Before touching the blades, the owner of a robotic mower pulls a key, and the battery is cut off. Design the key.
- Socket in the deck: 18.2 x 8.6 mm at its floor, 2 mm corners, 6.5 mm deep.
- A reed switch lies under the socket's floor. It closes when a magnet, 6 mm across and 3 mm thick, sits in the middle of the floor.
- A hinged lid closes about 22 mm above the deck. With the lid shut the key must not be able to leave its socket.
- It goes in either way round, and is pulled with two fingers, also in gloves.
- It must be easy to see, and stand sun and rain when left outside.
- One for each mower, 30,000 a year.

There is no contact to wear: the magnet in the foot does the switching. It sits in a pocket 3 mm deep in the underside, flush with the foot and so as near to the switch as it can be. The pocket is 0.1 mm wider than the magnet, so the magnet must be glued in, with epoxy that stands the wet. If it came loose and stayed in the socket, the battery would stay on with the key pulled. The pocket lies in the middle, so the key works either way round.

The foot is 18 x 8.4 mm and leaves about 0.1 mm a side. Above it a flat grip, 15 mm wide and 2.8 mm thick, rises to 19 mm over the deck. That is enough for gloved fingers. Under the shut lid the key can rise by only about 3 mm, less than the 6.5 mm that it sits deep, so it can't shake out.

Red ASA is easy to see and keeps its colour in the sun. Pockets either side of the magnet core out the foot, so that it doesn't sink as it cools.

CAD program (build123d, mm):

```python
"""Safety key. Its magnet closes a reed switch under the deck; the shut lid keeps it in its socket.
Drawn in its place on the mower, with z = 0 on the ground: the socket's floor is at z = 205.5, the deck at z = 212."""

import math
from build123d import *

DRAFT = 1
SAFETY_AT, SAFETY_FOOT, SAFETY_Z, SAFETY_MAGNET = (-80, -43), (18, 8.4), (205.5, 213.5, 231), (6, 3)      # safety key


def tan(degrees):
    return math.tan(math.radians(degrees))


def outline(points, z, r=0.0, grow=0.0):
    """An anticlockwise polygon at height z with corners of radius r (or their own, as a third number), grown by an even margin."""
    corners, ends = [Vector(p[0], p[1], z) for p in points], []
    for k, p in enumerate(corners):
        a, b = (p - corners[k - 1]).normalized(), (corners[(k + 1) % len(corners)] - p).normalized()
        turn, radius = math.atan2(a.cross(b).Z, a.dot(b)), points[k][2] if len(points[k]) > 2 else r
        out = (a + b).normalized().cross(Vector(0, 0, 1))
        p += out * (grow / math.cos(turn / 2))
        radius = max(radius + math.copysign(1, turn) * grow, 0.3) if radius else 0
        leg, bulge = radius * math.tan(abs(turn) / 2), math.copysign(radius, turn) * (1 / math.cos(turn / 2) - 1)
        ends.append((p - a * leg, p - out * bulge, p + b * leg))
    edges = []
    for (start, middle, end), following in zip(ends, ends[1:] + ends[:1]):
        edges += [Edge.make_three_point_arc(start, middle, end)] if (start - end).length > 1e-6 else []
        edges.append(Edge.make_line(end, following[0]))
    return Wire(edges)


def rect(x0, x1, y0, y1):
    (x0, x1), (y0, y1) = sorted((x0, x1)), sorted((y0, y1))
    return [(x0, y0), (x1, y0), (x1, y1), (x0, y1)]


def pad(points, z0, z1, r=0.0, grow=0.0, draft=DRAFT):
    """That polygon at z0, drawn to z1; it narrows on the way by the draft."""
    if not draft:
        return Solid.extrude(Face(outline(points, z0, r, grow)), (0, 0, z1 - z0))
    return Solid.make_loft([outline(points, z0, r, grow), outline(points, z1, r, grow - abs(z1 - z0) * tan(draft))], ruled=True)


def block(x0, x1, y0, y1, z0, z1, r=0.0, draft=0.0):
    return pad(rect(x0, x1, y0, y1), z0, z1, r, draft=draft)


def pin(start, end, d, draft=0.0):
    """A round pin of diameter d at its start."""
    way = Vector(end) - Vector(start)
    plane = Plane(start, z_dir=way)
    return Solid.make_cone(d / 2, d / 2 - way.length * tan(draft), way.length, plane) if draft else Solid.make_cylinder(d / 2, way.length, plane)


def boss(x, y, z0, z1, d, draft=0.7):
    return pin((x, y, z0), (x, y, z1), d, draft)


def bore(x, y, z0, z1, d):
    return pin((x, y, z0), (x, y, z1), d)


def safety_foot(z0, z1, grow=0.0, draft=DRAFT):
    (x, y), (long, wide) = SAFETY_AT, SAFETY_FOOT
    return pad(rect(x - long / 2, x + long / 2, y - wide / 2, y + wide / 2), z0, z1, 2, grow, draft)


(x, y), (low, shoulder, top), (d, t), half = SAFETY_AT, SAFETY_Z, SAFETY_MAGNET, SAFETY_FOOT[0] / 2
with BuildPart() as key:
    add([safety_foot(low, shoulder), block(x - half + 1.5, x + half - 1.5, y - 1.4, y + 1.4, shoulder - 1, top, 1, 0.6)])
    add([bore(x, y, low, low + t, d + 0.1), boss(x, y, low, shoulder - 2, d - 1.4)]
        + [block(x + s * (d / 2 + 1.4), x + s * (half - 1.7), y - 2.4, y + 2.4, low, shoulder - 2, 0.8, DRAFT) for s in (-1, 1)], mode=Mode.SUBTRACT)

result = key.part
```
